Inside a server, an 80 x 80 x 38 mm fan of 0.19 kg with holes 71.5 mm apart must lift straight up by hand and drop back onto a blind socket, and this piece carries it with its plug and a 6 mm fault lamp. From the fan's centre, the side guides are 28.6 mm wide channels whose floors lie 47 mm out on both sides and whose rails are 3 mm high; two 3 mm pins stand 26.5 mm upstream and ±26 mm across on a ledge 44.5 mm up, the top of a wall whose face lies 20.5 mm upstream, and bought rubber grommets for 7 mm holes lift the carrier's top 3 mm above that ledge. The plug sits 40.4 mm to one side and 49 mm below and snaps into an 8 x 5 mm window, the lamp needs 3.5 mm below its seat, and 4,000 are needed a year.

The fan hangs under an inverted U of 0.91 mm galvanised steel, punched on a turret and bent. The legs are 28 mm wide and run in the guides with 0.6 mm of play. One leg stops at the fan's centre. The other reaches 55 mm down, because the plug snaps into its window there.

Tabs fold down over both faces of the fan. The two downstream ones take self-tapping screws into the fan's upper holes, and the upstream pair only backs it up, so two screws are enough. Two flat tongues reach over the ledge with 7 mm holes for the grommets, which soften the fan's vibration but don't keep it off the wall: the weight hangs 26.5 mm downstream of the pins and tips the legs against the steel guides, which pass some of it on.

The top lies 6.6 mm above the fan. The lamp sits in a dish 2.5 mm deep, so its head, which stands 3.4 mm above its seat, stays level with the top. Its body still clears the fan by 0.6 mm. Openings at the two upper corners give fingers a hold, and an arrow cut through the top shows the way of the air.

The model, in OpenSCAD:

```openscad
// Centre carrier.

$fn = 96;

THIN = 0.91;
FAN_D = 38;
FAN_HOLES = 71.5;
CORNER = FAN_HOLES / 2;
CENTRE_X = 413.5;
CENTRE_Z = 78;
CARRIER_TOP = 47.5;
LEG_Y = 45.8;
LEG_W = 28;
PIN_Y = 26;
FRONT_PIN_X = 440;
DISH_W = 12;
DISH_H = 2.5;
LAMP_Y = 24;
PLUG_H = 16;
SWITCH_Z = 10;
SWITCH_PCB = 3;
SWITCH_TOP = SWITCH_Z + SWITCH_PCB;
SIDES = [-1, 1];

top = CARRIER_TOP;
end = FAN_D / 2 + THIN;
bend = 2 * THIN;  // outside radius; the inside radius is one thickness
pin_x = FRONT_PIN_X - CENTRE_X;
eps = 0.01;

// Points of an arc about c, from angle a to angle b.
function arc(c, r, a, b, n = 24) =
    [for (i = [0:n]) let (t = a + (b - a) * i / n) c + r * [cos(t), sin(t)]];

// A lip bent down from the plate at its +x end.
module bracket(y, width) {
    c = [end - bend, top - bend];
    translate([0, y, 0])
        rotate([90, 0, 0])
            linear_extrude(width, center = true)
                polygon(concat(
                    [[end, CORNER]],
                    arc(c, bend, 0, 90),
                    [[15, top], [15, top - THIN]],
                    arc(c, THIN, 90, 0),
                    [[end - THIN, CORNER]]
                ));
}

module plate() {
    translate([-18, -43, top - THIN])
        cube([36, 86, THIN]);
}

module legs() {
    right = [LEG_Y - bend, top - bend];
    left = [-LEG_Y + bend, top - bend];
    rotate([90, 0, 90])
        linear_extrude(LEG_W, center = true)
            polygon(concat(
                [[LEG_Y, -55]],
                arc(right, bend, 0, 90),
                arc(left, bend, 90, 180),
                [[-LEG_Y, 0], [-LEG_Y + THIN, 0]],
                arc(left, THIN, 180, 90),
                arc(right, THIN, 90, 0),
                [[LEG_Y - THIN, -55]]
            ));
}

module arm(s) {
    translate([15, s * PIN_Y - 6, top - THIN])
        cube([pin_x + 6 - 15, 12, THIN]);
}

module grip(s) {
    depth = LEG_Y - 42.5 + eps;
    translate([-8, s > 0 ? 42.5 : -42.5 - depth, top - 10])
        cube([16, depth, 10 + eps]);
}

module arrow() {
    translate([0, 0, top - THIN - eps])
        linear_extrude(THIN + 2 * eps)
            polygon([[-9, 0], [-2, -3.5], [-2, -1.5], [9, -1.5],
                     [9, 1.5], [-2, 1.5], [-2, 3.5]]);
}

module window() {
    translate([-4, LEG_Y - THIN - eps, SWITCH_TOP + PLUG_H - CENTRE_Z - 2.5])
        cube([8, THIN + 2 * eps, 5]);
}

// A 45 degree cone with its wide end at z, carried on by eps.
module dish(z) {
    translate([0, LAMP_Y, z - DISH_H])
        cylinder(h = DISH_H + eps, r1 = DISH_W / 2, r2 = DISH_W / 2 + DISH_H + eps);
}

difference() {
    union() {
        plate();
        legs();
        for (s = SIDES) {
            mirror([1, 0, 0]) bracket(s * CORNER, 11);
            bracket(s * 39, 8);
            arm(s);
            translate([-end, s * CORNER, CORNER])
                rotate([0, 90, 0])
                    cylinder(h = THIN, d = 11);
        }
        dish(top - THIN);
    }

    for (s = SIDES) {
        grip(s);  // finger grip

        // fan holes
        translate([-end - eps, s * CORNER, CORNER])
            rotate([0, 90, 0])
                cylinder(h = THIN + 2 * eps, d = 5.2);

        // pin holes
        translate([pin_x, s * PIN_Y, top - THIN - eps])
            cylinder(h = THIN + 2 * eps, d = 7);
    }

    arrow();  // the arrow is the way of the air
    window();
    dish(top);

    // lamp hole
    translate([0, LAMP_Y, 40])
        cylinder(h = top - 40 + eps, d = 6);
}
```
